Pushrods of 1 mm wire hook into this arm on a servo's output shaft, at 6.1, 8.6 or 11.1 mm from the axis, and may lead off to either side or along the case. The shaft ends in a 25-tooth serration, 4.9 mm over the tips, 4.45 mm at the roots and 3.0 mm long, with an M2.5 thread for a screw whose head is 5.0 mm across; the case's roof lies 3.2 mm below the shaft's end. It must carry 0.43 N m at stall, which is 39 N at the outermost wire, fit by hand without rocking, and survive knocks; 20,000 a year.

Knocks call for a tough plastic, and nothing here depends on close centres, so I mould it in PA6-GF30. Four equal arms, each with three 1.2 mm holes, let the rod lead off any way.

The arms are 1.6 mm thick and widen by 7 degrees a side toward the hub. Just outside the rounded crotch, 3.9 mm from the axis, the pushrod bends the arm with 39 x 7.2 = 280 N mm, or about 31 MPa.

The hub is 7.0 mm across and ends 0.3 mm above the roof. About 2.2 mm of full serration shares 0.43 N m among 25 teeth, at some 15 MPa. Most grooves are 0.01 mm over size, but every fifth is 0.04 mm tight, so the arm pushes on by hand and doesn't rock.

The screw clamps 1.1 mm of plastic onto the shaft's end. A ring with four gussets stands round its head.

The part in CadQuery (millimetres):

```python
"""Horn. Origin on the axis, in the arms' top face."""

import math
import cadquery as cq

SPLINE_TEETH = 25
SPLINE_D = 4.9
SPLINE_ROOT_D = 4.45
SHAFT_TOP_Z = 32.2
SPLINE_PLAY, SPLINE_GRIP, GRIP_EVERY = 0.01, 0.04, 5  # every fifth groove of the horn is tight, so it pushes on snugly
LEAD_IN = 0.15
HORN_Z, HORN_T, HORN_TIP_R, HORN_TAPER, HORN_CROTCH_R, HORN_EDGE_R = 33.5, 1.6, 2.0, 7, 1.2, 0.15  # HORN_Z: top face
HORN_HOLE_D, HORN_HOLE_R, HORN_HOLE_PITCH, HORN_HOLES = 1.2, 6.1, 2.5, 3
HORN_REACH = HORN_HOLE_R + (HORN_HOLES - 1) * HORN_HOLE_PITCH
RING_D, RING_BORE, RING_H, RING_LEAN, SEAT_SINK = 7.4, 5.7, 0.85, 0.15, 0.2  # the ring thickens toward its root so that it fills
GUSSET_W, GUSSET_L, RING_EDGE_R = 0.5, 0.7, 0.08
HUB_D, HUB_Z = 7.0, 29.3
HORN_SCREW_HOLE = 2.7


def polar(radius, radians):
    return (radius * math.cos(radians), radius * math.sin(radians))


def cone(bottom_r, top_r, height, z=0.0):
    return cq.Workplane(obj=cq.Solid.makeCone(bottom_r, top_r, height, pnt=cq.Vector(0, 0, z)))


def spline_outline(play=0.0, grip=0.0):
    """The output serration: V teeth with a land at tip and root. Most are play over size, some are grip under it."""
    step = 2 * math.pi / SPLINE_TEETH
    tooth = [(SPLINE_ROOT_D, -0.38), (SPLINE_D, -0.12), (SPLINE_D, 0.12), (SPLINE_ROOT_D, 0.38)]
    fits = [play if i % GRIP_EVERY else -grip for i in range(SPLINE_TEETH)]
    return [polar((d + fit) / 2, (i + part) * step) for i, fit in enumerate(fits) for d, part in tooth]


taper = math.radians(HORN_TAPER)
touch = (HORN_REACH + HORN_TIP_R * math.sin(taper), HORN_TIP_R * math.cos(taper))
root_y = touch[1] + touch[0] * math.tan(taper)
arm = (
    cq.Workplane("XY")
    .polyline([(touch[0], -touch[1]), (0, -root_y), (0, root_y), touch])
    .threePointArc((HORN_REACH + HORN_TIP_R, 0), (touch[0], -touch[1]))
    .close()
    .extrude(-HORN_T)
)
horn = arm
for quarter in range(1, 4):
    horn = horn.union(arm.rotate((0, 0, 0), (0, 0, 1), 90 * quarter))
crotches = cq.selectors.BoxSelector((-root_y, -root_y, -HORN_T), (root_y, root_y, 0))
horn = horn.edges("|Z").edges(crotches).fillet(HORN_CROTCH_R)
horn = horn.faces("|Z").edges().fillet(HORN_EDGE_R)

# ring round the screw head, with a gusset between each two arms
horn = horn.union(cone(RING_D / 2, RING_D / 2 - RING_LEAN, RING_H))
horn = horn.edges(">Z").fillet(RING_EDGE_R)
gusset = (
    cq.Workplane("XZ")
    .polyline([
        (RING_BORE / 2, 0),
        (RING_D / 2 + GUSSET_L, 0),
        (RING_D / 2 - RING_LEAN, RING_H - 0.1),
        (RING_BORE / 2, RING_H - 0.1),
    ])
    .close()
    .extrude(GUSSET_W / 2, both=True)
)
for quarter in range(4):
    horn = horn.union(gusset.rotate((0, 0, 0), (0, 0, 1), 45 + 90 * quarter))
horn = horn.cut(cone(RING_BORE / 2, RING_BORE / 2 + 1.5 * RING_LEAN, RING_H + SEAT_SINK, -SEAT_SINK))

# splined hub
horn = horn.union(cone(HUB_D / 2 - 0.05, HUB_D / 2, HORN_Z - HORN_T - HUB_Z, HUB_Z - HORN_Z))
horn = horn.cut(cone(SPLINE_D / 2 + LEAD_IN, SPLINE_D / 2 - 0.35, LEAD_IN + 0.35, HUB_Z - HORN_Z))
spline = (
    cq.Workplane("XY", origin=(0, 0, SHAFT_TOP_Z - HORN_Z))
    .polyline(spline_outline(SPLINE_PLAY, SPLINE_GRIP))
    .close()
    .extrude(HUB_Z - SHAFT_TOP_Z)
)
horn = horn.cut(spline)

arm_holes = [
    polar(HORN_HOLE_R + i * HORN_HOLE_PITCH, quarter * math.pi / 2)
    for quarter in range(4)
    for i in range(HORN_HOLES)
]
result = (
    horn.faces(">Z")
    .workplane(origin=(0, 0, 0))
    .pushPoints([(0, 0)])
    .hole(HORN_SCREW_HOLE)
    .pushPoints(arm_holes)
    .hole(HORN_HOLE_D)
)
```
